- Closes the cable box at the back of a robot's base and carries its plugs.
- Datum: the base's underside, on its centreline.
- Box: opening 156 wide, from 22 to 150 up, with M5 threads at y = ±86, 20 and 150 up. Its back is 200 wide and 168 high.
- Two connectors centred at y = ±40, 48 up. Each has a body 40 × 26, a flange 66 × 42 and M4 screws at ±28, ±16.
- A battery pack and its board, together 100 wide and reaching from 78 to 142 up, must come out without unplugging anything. Their lid is 140 × 80, centred 110 up, with M4 screws at ±62, ±32.
- Plugs are pulled by hand; cables hang on them.
- 20 a year.

Everything here is openings and threads in one plane, so it is a flat laser-cut plate in S235, 190 × 152 mm with 8 mm corners. It laps the box's opening all round and stays within its back.

At 4 mm it holds M4 threads directly, so no nuts have to be reached inside the box. The threads are tapped in a jig.

The connector openings are 42 × 28 mm, 1 mm clear round each body. The window above is 108 × 70 mm, which leaves 4 mm beside the board and 3 mm above and below the pack and board. A 13 mm web remains between window and connectors. The four fixing holes lie outside the lid, so the lid comes off on its own.

The part in CadQuery (millimetres):

```python
"""Connector plate."""

import cadquery as cq

CLEAR = {3: 3.4, 4: 4.5, 5: 5.5, 6: 6.6, 8: 9, 10: 11, 12: 13.5, 16: 18}  # ISO 273
EDGE_BREAK = 0.3  # on cut edges that a hand or a cable meets; it is left undrawn on holes, castings and tumbled pieces
BASE_BACK = -265
CONNECTOR_T = 4
LID, LID_WINDOW, LID_Z = (140, 80), (108, 70), 110  # battery lid and its window in the connector plate


def grid(ys, zs):
    return [(y, z) for y in ys for z in zs]


def pair(half, middle=0):
    return (middle - half, middle + half)


def block(ys, zs, r):
    """A block as thick as the plate, with rounded corners."""
    return (
        cq.Workplane("YZ", origin=(LID_X, 0, 0))
        .center(sum(ys) / 2, sum(zs) / 2)
        .rect(ys[1] - ys[0], zs[1] - zs[0])
        .extrude(CONNECTOR_T)
        .edges("|X")
        .fillet(r)
    )


CONNECTOR_SCREWS = grid(pair(86), (20, 150))
SOCKETS, SOCKET_SCREWS = grid(pair(40), (48,)), grid(pair(28), pair(16))
LID_X = BASE_BACK - CONNECTOR_T
LID_SCREWS = grid(pair(LID[0] / 2 - 8), pair(LID[1] / 2 - 8, LID_Z))

plate = block(pair(95), (8, 160), 8).faces("<X or >X").edges().chamfer(EDGE_BREAK)
for y, z in SOCKETS:
    plate = plate.cut(block(pair(21, y), pair(14, z), 3))
plate = plate.cut(block(pair(LID_WINDOW[0] / 2), pair(LID_WINDOW[1] / 2, LID_Z), 4))

result = (
    plate.copyWorkplane(cq.Workplane("YZ", origin=(BASE_BACK, 0, 0)))
    .pushPoints([(y + dy, z + dz) for y, z in SOCKETS for dy, dz in SOCKET_SCREWS] + LID_SCREWS)
    .hole(4)
    .copyWorkplane(cq.Workplane("YZ", origin=(BASE_BACK, 0, 0)))
    .pushPoints(CONNECTOR_SCREWS)
    .hole(CLEAR[5])
)
```
